The fingertip of our demonstration hand needs its soft outer part. It pinches objects with 8 N, and visitors may push it with 15 N. It has to come off for replacement, so nothing is bonded.

All sizes are from the tip joint's axis, with z toward the end of the finger and x toward the grip. The hard core inside is 20.8 mm wide, runs up to z = 25, and has a flat front at x = 1.5 and its back at x = −8.4. A hard spine, 12 wide, stands out of the back to x = −10 and z = 24; a screwed plate will press on the edges beside it. Behind x = −0.5 the core has a collar of 12.7 radius about the axis. The previous link's knuckle, 10 in radius, turns against the lower end through 80 degrees. We build 40 a year, for indoor use.

Pinching small parts calls for a surface that gives, so the pad is a soft, rubber-like resin with 1.5 mm walls. It is printed on its open back.

The grip side is one arc of 17.5 mm radius that runs on round the end, so a part meets a curved face at any finger angle. It reaches x = 11 and z = 28, and is 24 mm wide with a slight crown. Between it and the core's flat front lies a hollow 8 mm deep, which lets the pad dent. A 1.5 mm hole in each side drains it.

The back is flat at x = −10, with a slot 12.2 mm wide for the spine; the plate clamps the edges beside it. The lower end is hollowed to 10.4 mm radius, 0.4 mm clear of the knuckle, so bending doesn't rub the rubber.

CAD program (build123d, mm):

```python
"""Tip pad."""

import math
from types import SimpleNamespace as Sizes
from build123d import *

RUBBER = 1.5
SLIP = 0.1
CLEAR = 0.4
MIDDLE = Sizes(length=36, back=11.5, front=6, half=14, knuckle=10, edge=3.5, root=14, pin=(0, 19), pin_length=22, bridge=(25, 31), bridge_top=11.5,
               bulge=Sizes(at=(5, 17), r=9, half=9.5, crown=40, edge=3), vent=(8.5, 16.5),
               plate=Sizes(z=(2, 24), half=10, top=14.6, holes=(7.5, 20.5), grips=(15.5, 24)))
TIP = Sizes(back=10, front=1.5, half=12, edge=3.5, core_end=25, collar_r=12.7, collar_end=-0.5,
            bulge=Sizes(at=(-6.5, 10.5), r=17.5, half=12, crown=45, edge=4), vent=(3, 16),
            plate=Sizes(z=(3, 28), half=9, top=14, holes=(18,), grips=(11, 24), step=9.5))
VENT_D = 1.5
TIP_SPINE_HALF = 6
FAR = 150
SUB, COMMON = Mode.SUBTRACT, Mode.INTERSECT


def both(size):
    return -size, size


def block(x, y, z, mode=Mode.ADD):
    with Locations(tuple(sum(span) / 2 for span in (x, y, z))):
        Box(*(abs(b - a) for a, b in (x, y, z)), mode=mode)


def barrel(at, r, y, mode=Mode.ADD):
    """A cylinder along y about (x, z)."""
    with Locations((at[0], sum(y) / 2, at[1])):
        Cylinder(r, abs(y[1] - y[0]), rotation=(90, 0, 0), mode=mode)


def cushion_section(size, inset):
    """Half the section of a crowned pad: r across, y along its axis."""
    r, half, crown = size.r - inset, size.half - inset, size.crown - inset
    rim = r - crown + math.sqrt(crown ** 2 - half ** 2)
    with BuildSketch() as sketch:
        with BuildLine():
            Polyline((rim, -half), (0, -half), (0, half), (rim, half))
            ThreePointArc((rim, half), (r, 0), (rim, -half))
        make_face()
        fillet(sketch.vertices().group_by(Axis.X)[-1], size.edge - inset)
    return sketch.sketch


def cushion(size, inset=0):
    with BuildPart() as part:
        revolve(Rot(0, 180, 0) * cushion_section(size, inset), Axis.Y)
    return Pos(size.at[0], 0, size.at[1]) * part.part


def fingertip(inset=0):
    """The rounded end of the finger, flat on its back."""
    with BuildPart() as part:
        with BuildSketch(Plane.XY.offset(-20)):
            with Locations((inset - TIP.back, 0)):
                RectangleRounded(40, 2 * (TIP.half - inset) + 0.2, TIP.edge - inset, align=(Align.MIN, Align.CENTER))
        extrude(amount=60)
        add(cushion(TIP.bulge, inset), mode=COMMON)
    return part.part


def tip_spine(grow=0):
    block((-TIP.back - grow, -TIP.back + 3), both(TIP_SPINE_HALF + grow), (0, TIP.core_end - 1 + grow), SUB if grow else Mode.ADD)


knuckle = MIDDLE.knuckle + CLEAR
with BuildPart() as floor:
    barrel((0, 0), knuckle + RUBBER, both(FAR))
    block((-FAR, TIP.front + SLIP), both(FAR), both(FAR), SUB)
with BuildPart() as hollow:
    add(fingertip(RUBBER))
    add(floor.part, mode=SUB)
with BuildPart() as collar:
    barrel((0, 0), TIP.collar_r + SLIP, both(FAR))
    block((TIP.collar_end + SLIP, FAR), both(FAR), both(FAR), SUB)
with BuildPart() as part:
    add(fingertip())
    add(hollow.part, mode=SUB)
    add(collar.part, mode=SUB)
    barrel((0, 0), knuckle, both(FAR), SUB)
    tip_spine(SLIP)
    barrel(TIP.vent, VENT_D / 2, both(FAR), SUB)

result = part.part
```
